All signal cables of a hydraulic motion platform end in one enclosure on the base, among oil hoses. Twenty are built a year.

Datum: the enclosure's centre, on top of a 120 mm wide hollow spoke; x points outward along it.

- Two M5 threads in the spoke, at x = ±82, hold it.
- Fourteen cables enter by M12 x 1.5 glands, seven from each side. The glands are 16.7 mm across.
- One 37-pole socket, thread M25 x 1.5, faces outward.
- A 24 mm transport bolt head stands at x = 125. A socket wrench must fit on it with the cable plugged in, so the enclosure must end by x = 105.
- Inside is a 150 x 60 mm board on M3 standoffs, 8 mm high with 6 mm studs, at x = ±70, y = ±8. Its terminals stand 11 mm high, with wires leaving on both long sides.
- It must open from above.

At twenty a year no mould pays, and bought boxes don't match this row of glands. The box is milled from a 6061-T6 block and anodised: 190 by 145 by 50 mm, with its outer end at x = 95.

Walls of 5 mm give each gland over three turns of thread. The glands stand 22 mm apart, so there is 5 mm between them. The floor is 8 mm, enough for the standoffs' 6 mm studs. Inside, 37.5 mm on each side of the board hold the plugs, the glands' ends and the wires between them.

The socket sits 42 mm off the middle. Socket and plug then pass beside the transport bolt and leave room for a wrench.

The inside corners have a radius of 12 mm, which a stout cutter can reach. They leave enough metal in each corner for an M4 lid screw, so no separate posts are needed. The two M5 mounting screws go down through the floor, under the lid.

The part in build123d (millimetres):

```python
"""Junction box."""

import math
from collections import namedtuple
from build123d import *

UP = (Align.CENTER, Align.CENTER, Align.MIN)
X, Y, Z = Vector(1, 0, 0), Vector(0, 1, 0), Vector(0, 0, 1)
SIDES = (-1, 1)
DRILL_ANGLE = 140
PITCH = {3: 0.5, 4: 0.7, 5: 0.8, 6: 1, 10: 1.5, 12: 1.75, 16: 2, 20: 2.5}  # ISO 261 coarse
FINE = 1.5  # pitch of the cable glands' and the socket's threads
CLEAR = {3: 3.4, 4: 4.5, 5: 5.5, 6: 6.6, 10: 11, 12: 13.5}  # ISO 273 medium
BOX_L = 190
BOX_W = 145
BOX_H = 50
BOX_WALL = 5
BOX_FLOOR = 8
BOX_CORNER = 12
BOX_POST = 5.5
BOX_SCREW_X = 82
GLAND_PITCH = 22
GLAND_Z = 26
SOCKET_Z = 30
CABLE_GLAND = 12
MAIN_SOCKET = 25
SOCKET_Y = -42  # socket and plug pass beside the rear spoke bolt, and leave room for a socket wrench on it
BOARD_HOLES = (140, 16)
Drilling = namedtuple("Drilling", "at way d depth kind thread thread_depth pitch", defaults=("blind", 0, 0, 0))


def corners(a, b):
    return [(i * a, j * b) for i, j in ((1, 1), (-1, 1), (-1, -1), (1, -1))]


def tapped(at, way, thread, depth, pitch=0, through=False):
    """A tapped hole; a blind one is drilled three pitches deeper than its thread."""
    pitch = pitch or PITCH[thread]
    return Drilling(at, way, round(thread - pitch, 1), depth + (0 if through else 3 * pitch), "through" if through else "blind", thread, depth, pitch)


def drill(holes):
    """Cuts drillings from the part in hand. kind: blind (ends in the drill's point), flat, bored (flat), through, reamed (through) or sized (reamed in a deeper hole)."""
    for hole in holes:
        with Locations(Plane(hole.at, z_dir=hole.way)):
            Cylinder(hole.d / 2, hole.depth, align=UP, mode=Mode.SUBTRACT)
            if hole.thread:
                Cylinder(hole.thread / 2, hole.thread_depth, align=UP, mode=Mode.SUBTRACT)
            if hole.kind == "blind":
                with Locations((0, 0, hole.depth)):
                    Cone(hole.d / 2, 0, hole.d / 2 / math.tan(math.radians(DRILL_ANGLE / 2)), align=UP, mode=Mode.SUBTRACT)


GLAND_XS = [(k - 3) * GLAND_PITCH for k in range(7)]
LID_SPOTS = corners(BOX_L / 2 - BOX_POST, BOX_W / 2 - BOX_POST)
BOARD_SPOTS = corners(BOARD_HOLES[0] / 2, BOARD_HOLES[1] / 2)
BOX_HOLES = [tapped(Vector(x, s * BOX_W / 2, GLAND_Z), -s * Y, CABLE_GLAND, BOX_WALL, FINE, through=True) for s in SIDES for x in GLAND_XS]
BOX_HOLES += [tapped(Vector(BOX_L / 2, SOCKET_Y, SOCKET_Z), -X, MAIN_SOCKET, BOX_WALL, FINE, through=True)]
BOX_HOLES += [tapped(Vector(x, y, BOX_H), -Z, 4, 9) for x, y in LID_SPOTS] + [tapped(Vector(x, y, 0), Z, 3, BOX_FLOOR, through=True) for x, y in BOARD_SPOTS]
BOX_HOLES += [Drilling(Vector(s * BOX_SCREW_X, 0, 0), Z, CLEAR[5], BOX_FLOOR, "through") for s in SIDES]


def box_outline():
    with BuildSketch() as outline:
        RectangleRounded(BOX_L, BOX_W, BOX_POST)
    return outline.sketch


def box_room():
    with BuildSketch() as room:
        RectangleRounded(BOX_L - 2 * BOX_WALL, BOX_W - 2 * BOX_WALL, BOX_CORNER)
    return room.sketch


with BuildPart() as box:
    extrude(box_outline(), amount=BOX_H)
    extrude(Pos(0, 0, BOX_FLOOR) * box_room(), amount=BOX_H, mode=Mode.SUBTRACT)
    drill(BOX_HOLES)

result = box.part
```
